Pipettes with top ends of 4.8 to 8 mm are pushed by hand into this socket, which must seal them, hold them and keep them from swinging when the tip is nudged with 0.2 N. It sits in a hollow cone under a filter disc. Taking the filter's lower face as zero, the cone's floor is 40.5 mm down, with an 11.5 mm opening for the pipette; the cone is 14.2 mm across inside there and widens by 0.205 mm per mm upward. The filter's luer spigot points down 7.5 mm, 4.4 mm thick at its root and 3.95 at its tip, and must be sealed too; screwing the cone home presses everything upward to a fixed stop. The socket taper follows the usual slope for these pipettes, 5 in 22. Overfills wet it, and it is autoclaved at 121 °C for 20 minutes. Yearly need: 30,000.

Silicone stretches round every size and stands the autoclave. The piece is pressed in a split mould over two pins that meet in its throat, and the lips strip off them.

The taper runs from 8.2 to 4.3 mm, so each end seals where the bore matches it. One seal would let the pipette swing, so a second level steadies it lower down. An 8 mm end stretches a 5.6 mm lip in the mouth, and a 4.8 mm end a 4.3 mm lip halfway up. Before the rubber stretches, these grip about 14 and 10 mm below the seal.

Ends between 6.4 and 7.3 mm set the size of the mouth lip. They pass a 7.3 mm lip with up to 0.9 mm of play, and the inner lip lies within 3 mm of their seal, so they swing. A 5.6 mm lip grips them, about 17 mm or more below the seal. Above it is a room 9.4 mm wide and 2 mm high to fold into, with a sloping roof that leads the pipette on into the guide. An 8 mm end stretches the lip by 43% and pushes about 26 mm³ of it upward, where the room has 38 mm³ free round the pipette. Stripping the lip off the pin, over the collar that forms the room, stretches it by 68%. Silicone bears both.

The sleeve is 13 mm across. A solid foot and separate ribs above it bear on the cone, and the gaps between them leave the sleeve room to stretch.

At the top a 3.9 mm bore grips the spigot where it is 4.3 mm thick. The top face stands 0.3 mm proud of the filter's face, which is its squeeze when the cone is home.

The model, in OpenSCAD:

```openscad
// Pipette adapter. A pipette seals in the taper and is steadied lower down: a thick one by the guide and the lip in its mouth, a thin one by the inner lip.
// Ribs bear on the cone and leave the sleeve room to stretch.
// z points up; the filter's lower face is at FILTER_Z, and the cone's floor at CONE_Z + WALL

$fn = 96;
eps = 0.01;

WALL = 2;
COLLAR_Z = 93.5;
CONE_Z = 53;
CONE_TIP = 17.4;
CONE_ROOT = 25.7;
FILTER_Z = 95.5;
// the taper of a serological pipette nose
GRIP_MOUTH = 9.3;
GRIP_THROAT = 4.3;
GRIP_L = 22;
GRIP_Z = 65;
// for mouth ends of 4.8 to 8
MOUTH_LIP = 5.6;
MOUTH_LIP_ROOM = 9.4;
GUIDE_BORE = 8.2;
INNER_LIP_Z = 74;
INNER_LIP_ROOM = 6.4;
SLEEVE_D = 13;
SEAL_BORE = 3.9;
SQUEEZE = 0.3;

// Revolves [diameter, height] points about the z axis.
module turned(profile) {
    rotate_extrude()
        polygon([for (p = profile) [p[0] / 2, p[1]]]);
}

function cone_inside(z) =
    CONE_TIP - 2 * 1.8 + (CONE_ROOT - CONE_TIP) * (z - CONE_Z) / (COLLAR_Z - CONE_Z);

foot = CONE_Z + WALL;
top = FILTER_Z + SQUEEZE;
taper = (GRIP_MOUTH - GRIP_THROAT) / GRIP_L;

// The point where the taper has diameter d.
function on_taper(d) = [d, GRIP_Z + (GRIP_MOUTH - d) / taper];

ribs = [for (z = [62, 70, 78, 86]) each [
    [SLEEVE_D, z - 0.5],
    [cone_inside(z), z],
    [cone_inside(z + 2), z + 2],
    [SLEEVE_D, z + 2.5]
]];
guide_end = on_taper(GUIDE_BORE);
room_end = on_taper(INNER_LIP_ROOM);
throat = on_taper(GRIP_THROAT);
mouth_lip = [
    [GRIP_MOUTH, foot],
    [MOUTH_LIP, foot + 1.5],
    [MOUTH_LIP, foot + 2],
    // room for the lip to fold up into
    [MOUTH_LIP_ROOM, foot + 2],
    [MOUTH_LIP_ROOM, foot + 4],
    [GUIDE_BORE, foot + 4.6]
];
inner_lip = [
    [GRIP_MOUTH - taper * (INNER_LIP_Z - GRIP_Z), INNER_LIP_Z],
    [GRIP_THROAT, INNER_LIP_Z + 0.8],
    [GRIP_THROAT, INNER_LIP_Z + 1.4],
    [INNER_LIP_ROOM, INNER_LIP_Z + 1.4]
];
filter_seal = [
    [GRIP_THROAT, top - 3],
    [SEAL_BORE, top - 2.4],
    [SEAL_BORE, top - 1.6],
    [SEAL_BORE + 1, top]
];

difference() {
    // the lowest rib runs straight down to the foot
    turned([
        [0, foot],
        [cone_inside(foot), foot],
        for (i = [1 : len(ribs) - 1]) ribs[i],
        [SLEEVE_D, top - 3],
        [20, top - 2.5],
        [20, top],
        [0, top]
    ]);
    turned([
        [0, foot - eps],
        [GRIP_MOUTH, foot - eps],
        each mouth_lip,
        guide_end,
        each inner_lip,
        room_end,
        throat,
        each filter_seal,
        [SEAL_BORE + 1, top + eps],
        [0, top + eps]
    ]);
}
```
